On our stretcher trailer the drawbar meets the frame's front tube in a T, and I'd like the two inside corners braced against side pull. That is two pieces a trailer, 300 a year.

Take the corner between the drawbar's side face and the tube's front face as datum. The drawbar is 50 mm wide and 40 mm high with a 2 mm wall; the tube is 40 mm high with a 4 mm wall. Both are weldable structural steel. A weld seam already runs up the corner and takes about 4 mm each way.

The tow ball is 445 mm ahead of the tube's front face. When the trailer stands square to the towing machine, the ball can pull 900 N straight across the drawbar. The frame is painted and used in mud.

The side pull reaches the joint as 900 x 0.445 = 400 Nm. The drawbar alone would have to pass this through welds on two 2 mm walls only 50 mm apart, so the brace's job is to widen that base.

I use a flat triangle, laser-cut from 3 mm S355, with 60 mm legs. Its inner corner is clipped by 5 mm to clear the seam, which leaves 55 mm to weld on each leg. The tips are cut blunt, 4 mm wide, because a sharp point would burn away in welding.

On the front tube, the middles of the two pieces' welded edges are 115 mm apart. If they took the whole moment, each would carry 3.5 kN over 55 x 3 mm, or 21 MPa. The piece is the same on both sides and needs no bending.

CAD program (OpenSCAD, mm):

```openscad
// Drawbar gusset.

$fn = 96;

HANGER_T = 3;

width = 60;
height = 60;
t = HANGER_T;

module rib() {
    linear_extrude(height = t, center = true)
        polygon([[5, 0], [width, 0], [width, 4], [4, height], [0, height], [0, 5]]);
}

rib();
```
